Right wall of the control housing on a small vehicle's nose. x from the centreline, y rearward, z up, in mm.
- Chassis seat at z 225, y 108 to 370, from x 138 outward; M5 threads at x 147, y 170 and 340. Ahead of y 105 the chassis drops away, but for a lip under the panel: z 222.5 to 225, forward to y 82 and out to x 165.
- Lid: underside at z 347, y 113 to 374, edge at x 168. It rests on this wall.
- Two lid hinges on the outside: 3 mm rivets at y 138, 162, 318 and 342, z 335. Each hinge puts up to 1.2 N m into the wall.
- Control panel in front, leaning back 16°. Its rear face passes y 75.6 at z 222.
- Key switch, M12, at y 212, z 330.
- A panel frame and a rear tie, both 331 long, join this wall to the left one.
- Hands touch it daily. 200 a year.

The wall needs a foot to screw down and a rest for the lid, so it is one sheet with two inward flanges: DC01, 2.5 thick, laser cut, folded, then welded to frame and tie. DC01 folds cleanly and takes a smooth powder coat. Its cut edges are broken by 0.3 first, since hands meet them.

The outer face is at x 168, flush with the lid, and the inner one at 165.5, where the 331 mm members end. The foot reaches in to x 138 and takes the M5 screws in 5.5 holes. The upper flange is only 12 wide, enough to rest the lid on while the housing stays open for service.

The front edge follows the panel's 16° lean. Ahead of the chassis the wall runs down to z 222, so the panel's lower end is closed at the side. There its inner face passes the end of the chassis lip with 0.5 to spare. The rivet holes are 3.1 and lie 7 below the start of the upper bend. The key switch has a 12.2 hole.

CAD program (build123d, mm):

```python
"""Right nose side."""

import math
from build123d import *

THIN = 1.5
WALL = 2.5
CLEAR = {3: 3.4, 4: 4.5, 5: 5.5, 6: 6.6, 8: 9}
TOP = 350
FRONT_Y = 105
TALL_Y = 375
SEAT_Z = 225
SEAT_X = 138
SEAT_Y = (108, 370)
SEAT_SCREWS = [(s * 147, y) for y in (170, 340) for s in (-1, 1)]
NOSE_HALF, NOSE_RIM = 168, 156
PANEL_Y = 74
PANEL_Z = 222
PANEL_LEAN = 16
LID_T = 3
LID_Y, LID_Z = (113, TALL_Y - 1), TOP - LID_T
HINGE_Y = (150, 330)
HINGE_Z = TOP + 3
HINGE_RIVET = (12, 17, 18)
KEY_SWITCH = (212, 330)
UP = (0, 0, 1)
RIGHT = (1, 0, 0)
REAR = (0, 1, 0)
PLANES, WAYS, CUT = {"x": Plane.YZ, "y": Plane.XZ, "z": Plane.XY}, {"x": RIGHT, "y": REAR, "z": UP}, Mode.SUBTRACT


def pm(half, centre=0):
    return centre - half, centre + half


def outline(corners):
    """A sketch through corners (u, v) or (u, v, radius)."""
    with BuildSketch() as s:
        Polygon(*[c[:2] for c in corners], align=None)
        for u, v, radius in (c for c in corners if len(c) > 2 and c[2]):
            fillet(s.vertices().sort_by_distance((u, v, 0))[0], radius)
    return s.sketch


def push(axis, sketch, span, mode=Mode.ADD):
    """Extrudes a sketch over span along an axis. Its u and v are (y, z), (x, z) or (x, y)."""
    extrude(sketch.moved(Location(Vector(WAYS[axis]) * min(span)) * PLANES[axis].location), abs(span[1] - span[0]), dir=WAYS[axis], mode=mode)


def prism(axis, corners, span, mode=Mode.ADD):
    push(axis, outline(corners), span, mode)


def rounds(axis, points, d, span, mode=Mode.ADD):
    with BuildSketch() as s, Locations(*points):
        Circle(d / 2)
    push(axis, s.sketch, span, mode)


def holes(axis, points, d, span):
    rounds(axis, points, d, span, CUT)


def folded(axis, corners, thickness, span, radius=None):
    """Sheet folded through the corners of one face. It lies left of that line, or right if thickness is negative; the inside radius is one thickness."""
    t, line = abs(thickness), [Vector(*c) for c in corners]
    ways = [(b - a).normalized() for a, b in zip(line, line[1:])]
    near, far = [], []
    for p, a, b in zip(line, ways[:1] + ways, ways + ways[-1:]):
        q = p + Vector(-a.Y - b.Y, a.X + b.X) * (thickness / (1 + a.dot(b)))
        turn, inside = a.cross(b).Z * thickness, radius or t
        radii = (0, 0) if abs(turn) < 1e-9 else (inside + t, inside) if turn > 0 else (inside, inside + t)
        near.append((p.X, p.Y, radii[0]))
        far.append((q.X, q.Y, radii[1]))
    prism(axis, near + far[::-1], span)


def behind_panel(z):
    """y of the panel's inner face at a height."""
    lean = math.radians(PANEL_LEAN)
    return PANEL_Y + (z - PANEL_Z) * math.tan(lean) + THIN / math.cos(lean)


def nose_side_features(hand):
    x, low, high = hand * NOSE_HALF, SEAT_Z + 2 * WALL, LID_Z - 2 * WALL
    prism("x", [(behind_panel(PANEL_Z), PANEL_Z), (FRONT_Y - 0.5, PANEL_Z), (FRONT_Y - 0.5, low + 2, 1), (SEAT_Y[0], low + 2, 1), (SEAT_Y[0], low),
                (LID_Y[1], low), (LID_Y[1], high), (behind_panel(high), high)], (x - hand * WALL, x))
    folded("y", [(hand * SEAT_X, SEAT_Z), (x, SEAT_Z), (x, low + 3)], hand * WALL, SEAT_Y)
    folded("y", [(x, high - 3), (x, LID_Z), (hand * NOSE_RIM, LID_Z)], hand * WALL, LID_Y)
    holes("z", SEAT_SCREWS, CLEAR[5], (SEAT_Z, SEAT_Z + WALL))


wall = (NOSE_HALF - WALL, NOSE_HALF)
with BuildPart() as p:
    nose_side_features(1)
    holes("x", [(y, HINGE_Z - HINGE_RIVET[2]) for mid in HINGE_Y for y in pm(HINGE_RIVET[0], mid)], 3.1, wall)
    holes("x", [KEY_SWITCH], 12.2, wall)

result = p.part
```
